Please design the left end member of the machine's base. It closes the frame, and the tape drive and take-up reel hang on its outside. Measure from the middle of its outer face. The front and rear members are steel channels 70 mm high, open toward each other: 295 mm between their webs, 240 between flange edges, 65 between flanges, with inner bends of 2.5 mm radius. The deck starts 30 mm inward, flush on top. Two upright plates, 12 mm thick, stand edge-on against the outer face, centred 109 mm in front of the middle and 24 behind it. Each hangs on two 8 mm shoulder screws, 11 below and 20 above mid-height. One shaft runs through both plates, so they must return to the same line after removal. A full reel of 25 N hangs from the rear plate, 463 mm out. Quantity: 150 a year, for a dry room.

Two things matter here: a stiff corner joint, and four screw places that stay true. The beam is laser-cut and folded from 2.5 mm S235 sheet. Over the 240 mm between the long members it is a channel 70 mm high with 30 mm flanges, which reach the deck's edge. Beyond that only the web runs on, to 295 mm, so it enters both long channels and can be welded to their webs. There it is 57.5 mm high, which leaves 3.75 mm above and below for the bends.

The reel pulls the rear plate's upper screw with at most 25 × 463 / 31 = 373 N. The upper holes lie 15 mm below the top, close to the folded flange that stiffens the web.

All four holes are 8 mm, to fit the screws' shoulders. They are reamed through one jig after welding, because the heat would move holes that were finished before.

The model, in CadQuery:

```python
"""Left beam."""

import cadquery as cq

BASE_W = 300
BASE_H = 70
BASE_FRONT, BASE_LOW = -140, 145
BASE_Y = BASE_FRONT + BASE_W / 2
BASE_MID = BASE_LOW + BASE_H / 2
BEAM_T, BEAM_FLANGE = 2.5, 30
OPENING = BASE_W - 2 * BEAM_FLANGE
INDEX_PLATE_T, INDEX_FRONT, INDEX_BACK = 12, -93, 28  # inner faces
INDEX_BOLT_Y, INDEX_BOLT_Z = (INDEX_FRONT - INDEX_PLATE_T / 2, INDEX_BACK + INDEX_PLATE_T / 2), (169, 200)
INDEX_BOLT_D = 8


def channel(length, wide=BASE_H, flange=BEAM_FLANGE, t=BEAM_T):
    """A folded channel along x, the web's outside on y = 0, the flanges toward +y."""
    inside = (
        cq.Workplane("XY", origin=(0, t, 0))
        .box(length, flange - t, wide - 2 * t, centered=(True, False, True))
        .edges("|X and <Y")
        .fillet(t)
    )
    return (
        cq.Workplane("XY")
        .box(length, flange, wide, centered=(True, False, True))
        .edges("|X and <Y")
        .fillet(2 * t)
        .cut(inside)
    )


def end_beam(bolts, d):
    """The web runs on into the long beams; bolts are (x along the beam, height)."""
    web = cq.Workplane("XY").box(
        BASE_W - 2 * BEAM_T, BEAM_T, BASE_H - 5 * BEAM_T, centered=(True, False, True)
    )
    return (
        channel(OPENING)
        .union(web)
        .copyWorkplane(cq.Workplane("XZ"))
        .pushPoints([(x, z - BASE_MID) for x, z in bolts])
        .hole(d)
    )


beam = end_beam([(BASE_Y - y, z) for y in INDEX_BOLT_Y for z in INDEX_BOLT_Z], INDEX_BOLT_D)

result = beam
```
